- Holds up the head of a small robot. The head's sensor plugs into the main board, and its four thin pins must not carry knocks.
- Datum: the board's top on the centre line, at the part's front plane; x across, y up, z back.
- Head: M2 screws at (±6.5, 36.5), with their nuts against the front plane.
- Board: M2 holes at x ±10.7, z 7.7.
- Sensor socket: 10.2 mm wide, 8.5 high, z −0.65 to 1.85. It is open at the top: the pins come over it from the front, up to y 10.8, and turn down into it.
- Sensor screws, 1.6 mm thick, cross the plane at (±20.75, 10.2) and (±20.75, 27.2).
- The socket alone sets the head's position.
- Load: 5 N forward or back at y 80.
- 3,000 a year.

The push makes 5 × 80 = 400 N mm at the board. Steel takes that in a thin part, so this is 1.5 mm S235, laser-cut, folded once and painted black.

The socket stands in the middle of the part's plane, so the part becomes an arch with two legs. The gap is 12.4 mm, about 1.1 mm clear of the socket on each side, and 31 mm high, far above the pins. The legs are 9 mm wide at the foot and taper from y 8 to a 20 mm top. At their widest they stay well inside the sensor's screws.

Both feet fold back in one stroke with a 1.5 mm inner radius and are 11.3 mm long, which leaves the nuts a flat seat. The foot holes are the weakest section: 400 / (2 × 6.4 × 1.5² / 6) = 83 MPa, against a yield of 235.

Those holes are 2.6 mm for M2 screws, so the feet settle where the socket puts the head and do not strain its pins.

The part in CadQuery (millimetres):

```python
"""Head bracket."""

import cadquery as cq

M2_HOLE = 2.2
FACE = (47.5, 39.5)
EAR_SCREWS = (13, 36.5)  # apart, height
STAY_T = 1.5
STAY_BEND_R = 1.5
STAY_TOP = 20  # its width at the top edge
STAY_KNEE = 8  # its legs taper from here up
STAY_GAP = 12.4
STAY_ARCH = 31
STAY_CORNER = 2
STAY_HOLE = 2.6  # wide, so that the socket alone places the head
FOOT = (9, 11.3)
FOOT_HOLE_AT = 7.7


def head_bracket_sketch(low=0.0):
    """Seen from behind, with its legs down to low."""
    half = STAY_GAP / 2 + FOOT[0]
    arch = cq.Sketch().rect(STAY_GAP, 2 * STAY_ARCH).vertices().fillet(2 * STAY_CORNER)
    return (
        cq.Sketch()
        .polygon([(-half, low), (half, low), (half, STAY_KNEE), (STAY_TOP / 2, FACE[1]), (-STAY_TOP / 2, FACE[1]), (-half, STAY_KNEE), (-half, low)])
        .vertices(">Y")
        .fillet(STAY_CORNER)
        .reset()
        .face(arch, mode="s")
        .push([(-EAR_SCREWS[0] / 2, EAR_SCREWS[1]), (EAR_SCREWS[0] / 2, EAR_SCREWS[1])])
        .circle(M2_HOLE / 2 + 0.1, mode="s")
        .reset()
    )


stay = (
    cq.Workplane("YZ")
    .polyline([(0, 0), (FACE[1], 0), (FACE[1], STAY_T), (STAY_T, STAY_T), (STAY_T, FOOT[1]), (0, FOOT[1])])
    .close()
    .extrude(FACE[0] / 2, both=True)
    .edges(cq.selectors.NearestToPointSelector((0, STAY_T, STAY_T)))
    .fillet(STAY_BEND_R)
    .edges(cq.selectors.NearestToPointSelector((0, 0, 0)))
    .fillet(STAY_BEND_R + STAY_T)
    .intersect(cq.Workplane("XY").placeSketch(head_bracket_sketch()).extrude(FOOT[1]))
    .edges("|Y")
    .edges(">Z")
    .fillet(STAY_CORNER)
    .copyWorkplane(cq.Workplane("XZ"))
    .center(0, FOOT_HOLE_AT)
    .rarray(STAY_GAP + FOOT[0], 1, 2, 1)
    .hole(STAY_HOLE, STAY_T)
)

result = stay
```
